- Centre of a toy's driven wheel. Datum: the wheel's mid-plane, z positive toward the gear case; mm.
- Tyre: soft, 5 wide and 22 outside once fitted. It stretches 2.5% onto a 17 mm rim and has an inner groove for a bead 0.4 high and 1.6 wide at z 0.
- Axle: knurled steel, 2.5 dia, from z -2.5 to a shoulder at z 1.5. The hub is pushed on to that shoulder and must then stay.
- Gear case: a bearing boss 5.6 dia round the axle reaches into the wheel as far as z 1.7.
- Load: 100 N down on the tyre, 70 N mm of torque.
- 400,000 a year, for indoor floors.

The case's bearing reaches inside the wheel's width, so the hub is dished. Its boss stops at z 1.5 on the axle's shoulder, 0.2 mm short of the bearing, while the rim runs on to 2.5. On the other side boss and rim end flush.

I mould it in ABS, stiff enough to hold a press fit. The bore is 2.47 mm on the 2.5 mm seat, with lead-ins, and the knurl takes the torque. The boss is a little over 5 mm across, which leaves about 1.4 mm of wall. Web and rim are 1.4 and 1.2 to 1.3 mm, so the piece cools evenly.

The rim is 17 mm with the 0.4 mm bead round its middle, which keeps the tyre from walking off sideways. The tool parts on that bead, so both halves draw freely and the tyre hides the line. The gate goes on the boss's free end.

The part in build123d (millimetres):

```python
"""Wheel hub, built about the wheel's mid-plane. WHEEL_X, GEAR_X, GEAR_TOP and AXLE_X count from a plane 5.1 mm further toward the gear case."""

from functools import cache
from build123d import *

WHEEL_X = (-7.6, -2.6)
HUB_D = 17
GEAR_X, GEAR_TOP = (0, 3.55, 5.5), (3.1, 5.05, 6.7)  # inner and outer faces of three gears in the gear case, the one on this axle first
AXLE_D = 2.5
AXLE_X = (WHEEL_X[0], -3.6, GEAR_X[0] - 0.2, GEAR_TOP[0], 6.8)  # its ends and steps


def turned(profile, axis=Axis.Z):
    """A solid of revolution from (radius, place along the axis)."""
    with BuildPart() as body:
        radial = Vector(0, 1, 1) if axis.direction.X else Vector(-1, 2, 0)
        with BuildSketch(Plane(axis.position, x_dir=radial, z_dir=radial.cross(axis.direction))):
            Polygon(*profile, align=None)
        revolve(axis=axis)
    return body.part


def bore(d, z0, z1):
    """A hole with a lead-in at both ends."""
    return turned([(0, z0), (d / 2 + 0.15, z0), (d / 2, z0 + 0.15), (d / 2, z1 - 0.15), (d / 2 + 0.15, z1), (0, z1)])


TYRE_W, BEAD = WHEEL_X[1] - WHEEL_X[0], (0.4, 1.6)  # the bead round the hub that keeps the tyre on: height, width


def hub_rim():
    r, h = HUB_D / 2, TYRE_W / 2
    return [(r, -h), (r, -BEAD[1] / 2), (r + BEAD[0], -BEAD[1] / 4), (r + BEAD[0], BEAD[1] / 4), (r, BEAD[1] / 2), (r, h)]


@cache
def make_wheel_hub():
    h, shoulder = TYRE_W / 2, AXLE_X[1] - sum(WHEEL_X) / 2
    dish = lambda s, end: [(HUB_D / 2 - 1.2, s * h), (HUB_D / 2 - 1.3, s * 0.7), (AXLE_D + 0.2, s * 0.7), (AXLE_D + 0.1, end), (0, end)]
    with BuildPart() as hub:
        add(turned([*hub_rim(), *dish(1, shoulder), *dish(-1, -h)[::-1]]))
        add(bore(AXLE_D - 0.03, -h, shoulder), mode=Mode.SUBTRACT)
    return hub.part


result = make_wheel_hub()
```
